- Visible shell between the hips and chest of a hospital robot. It carries the chest, about 5 kg.
- Datum: middle of its underside; y forward, z up.
- Below: a flat round seat about 245 mm across. Four M5 threads on a 170 mm circle, at 45°. A 40 mm square mast and cables pass inside a 130 mm opening.
- Above: the chest's rim at z 242, about 302 mm wide and 258 deep, walls 3 mm. Its M5 screws enter from outside at z 262: two at the back, x ±50, y -121; one per side, x ±151, y -12. Each passes 5 mm of chest.
- A steel bracket, 110 mm wide, leaves through the front wall with its underside at z 227. It presses down with up to 570 N. A 3 mm lead runs under it.
- Wiped with disinfectant.
- Five a year.

The shell grows from a near circle to a wide, flat-fronted outline, which suits neither sheet metal nor a cheap mould. At five a year I print it in nylon powder and have it filled, sanded and painted.

Walls are 3 mm. The floor is 5 mm, because the four screws clamp it, with a 132 mm opening for mast and cables. A lip 8 mm high stands inside the chest's wall with 0.4 mm of play and centres it. Four lugs rise beside the lip and hold M5 inserts, set in by the 5 mm that the screws pass. At the sides that alone would leave no play: lugs and chest would both have their faces at x ±146, and printed parts that are a few tenths out would jam. So each side lug stands 0.4 mm further in, at x ±145.6, and its screw draws the chest's wall in to it.

The bracket lies in a notch 111 mm wide, so the wall's edge carries it. Less the 6 mm lead slot, 105 × 3 mm of nylon takes 570 N at 1.8 MPa. The stress is low, but nylon creeps, so I would load-test the first one.

The part in build123d (millimetres):

```python
"""Waist. The origin is on the ground, 760 below the middle of the underside, and y points backward."""

import functools
import math
from build123d import *

WALL = 3  # of all shells
HIP_HOLE_D = 130
WAIST_Z, CHEST_Z = 760, 1002
RIM_Z = 1350
RIM_TILT = 13.5
TORSO = [
    (WAIST_Z, 0, (7, -12, 110), (14, 0, 110), (7, 12, 110), 125),
    (825, 0, (24, -34, 93), (39, 0, 93), (18, 23, 98), 190),
    (910, 0, (56, -64, 62), (68, 3, 71), (38, 35, 85), 480),
    (CHEST_Z, 0, (86, -93, 38), (95, 10, 56), (60, 44, 77), 1000),
    (1100, 0, (105, -106, 26), (117, 22, 47), (78, 48, 73), 1400),
    (1215, 0, (113, -110, 22), (140, 32, 42), (96, 50, 70), 1400),
    (RIM_Z, RIM_TILT, (121, -114, 22), (170, 41, 40), (122, 57, 66), 1400),
]
LEDGE_Z = 1009
LEDGE_H = 18
WAIST_PCD = 170
WAIST_FLOOR_T = 5
LIP_H, CHEST_BOLT_Z, CHEST_BOLT_GRIP = 8, 1022, 5
SIDE_LUG_PLAY = 0.4  # the same as the lip's, so that the chest goes on over the side lugs
LEDGE_BRACKET_T = 4
LEDGE_BRACKET_W = 110
LOW = (Align.CENTER, Align.CENTER, Align.MIN)
HIGH = (Align.CENTER, Align.CENTER, Align.MAX)
UP = (0, 0, 1)
BACK = (0, 1, 0)
LEFT = (1, 0, 0)
RIGHT = (-1, 0, 0)
CUT = Mode.SUBTRACT


def at(point, way=UP, x=None):
    """The place whose z axis points along way."""
    return Location(Plane(origin=point, x_dir=x, z_dir=way))


def ring(diameter, angles, middle=(0, 0)):
    return [(middle[0] + diameter / 2 * math.cos(math.radians(a)), middle[1] + diameter / 2 * math.sin(math.radians(a))) for a in angles]


def level(points, z):
    return [(x, y, z) for x, y in points]


def bore(places, d, depth):
    """Holes that go into the piece, against each place's z axis."""
    with Locations(*places):
        Cylinder(d / 2, depth, align=HIGH, mode=CUT)


def sloped(z, tilt):
    return Plane(Location((0, 0, z), (tilt, 0, 0)))


def outline(section, inset=0.0, drop=0.0):
    """A section of the torso: six round corners joined by crowned flanks."""
    z, tilt, *corners, crown = section
    circles = [(Vector(x, y), r - inset) for x, y, r in corners] + [(Vector(-x, y), r - inset) for x, y, r in corners[::-1]]
    big, flanks, edges = crown - inset, [], []
    for (a, ra), (b, rb) in zip(circles, circles[1:] + circles[:1]):
        span, way = (b - a).length, (b - a).normalized()
        along = ((big - ra) ** 2 - (big - rb) ** 2 + span**2) / (2 * span)
        centre = a + way * along + Vector(-way.Y, way.X) * math.sqrt((big - ra) ** 2 - along**2)
        flanks.append((centre, (a - centre).normalized(), (b - centre).normalized()))
    arc = lambda c, r, u, v: Edge.make_three_point_arc(c + u * r, c + (u + v).normalized() * r, c + v * r)
    for k, (centre, u, v) in enumerate(flanks):
        edges += [arc(*circles[k], flanks[k - 1][2], u), arc(centre, big, u, v)]
    return sloped(z - drop, tilt) * Wire(edges)


@functools.cache
def torso(inset=0.0):
    return Solid.make_loft([outline(section, inset) for section in TORSO])


WAIST_BOLTS = ring(WAIST_PCD, (45, 135, 225, 315))
LEDGE_BRACKET_Z = LEDGE_Z - LEDGE_H - LEDGE_BRACKET_T
CHEST_BOLTS = [at((50, 121, CHEST_BOLT_Z), BACK, LEFT), at((-50, 121, CHEST_BOLT_Z), BACK, LEFT), at((151, 12, CHEST_BOLT_Z), LEFT, BACK), at((-151, 12, CHEST_BOLT_Z), RIGHT, BACK)]


def band_of(section, outer, inner, drop, height):
    return Solid.extrude(Face(outline(section, outer, drop), [outline(section, inner, drop)]), (0, 0, height))


def between(solid, low, high):
    return solid.split(Plane.XY.offset(low), Keep.TOP).split(Plane.XY.offset(high), Keep.BOTTOM)


joint, lugs = TORSO[3], [place * Pos(0, 0, -CHEST_BOLT_GRIP - play) for place, play in zip(CHEST_BOLTS, (0, 0, SIDE_LUG_PLAY, SIDE_LUG_PLAY))]
with BuildPart() as waist:
    add(torso().split(Plane.XY.offset(CHEST_Z), Keep.BOTTOM))
    add(between(torso(WALL), WAIST_Z + WAIST_FLOOR_T, CHEST_Z + 5), mode=CUT)
    add(band_of(joint, 1.5, 2 * WALL + 0.4, 6, 6))
    add(band_of(joint, WALL + 0.4, 2 * WALL + 0.4, 0, LIP_H))  # pilot for the chest
    for lug in lugs:
        with Locations(lug * Pos(0, 0, -6)):
            Box(16, 16, 12)
        with Locations(Pos(0, 0, -16) * lug * Pos(0, 0, -6)):
            Box(16, 20, 12)
    bore(lugs, 6, 12)  # M5 inserts
    with Locations((0, -130, LEDGE_BRACKET_Z)):  # the ledge's bracket rests in this notch, over the range sensor's lead
        Box(LEDGE_BRACKET_W + 1, 40, 40, align=LOW, mode=CUT)
        Box(6, 40, 9, align=HIGH, mode=CUT)
    bore([(0, 0, WAIST_Z + WAIST_FLOOR_T)], HIP_HOLE_D + 2, WAIST_FLOOR_T)
    bore(level(WAIST_BOLTS, WAIST_Z + WAIST_FLOOR_T), 5.5, WAIST_FLOOR_T)

result = waist.part
```
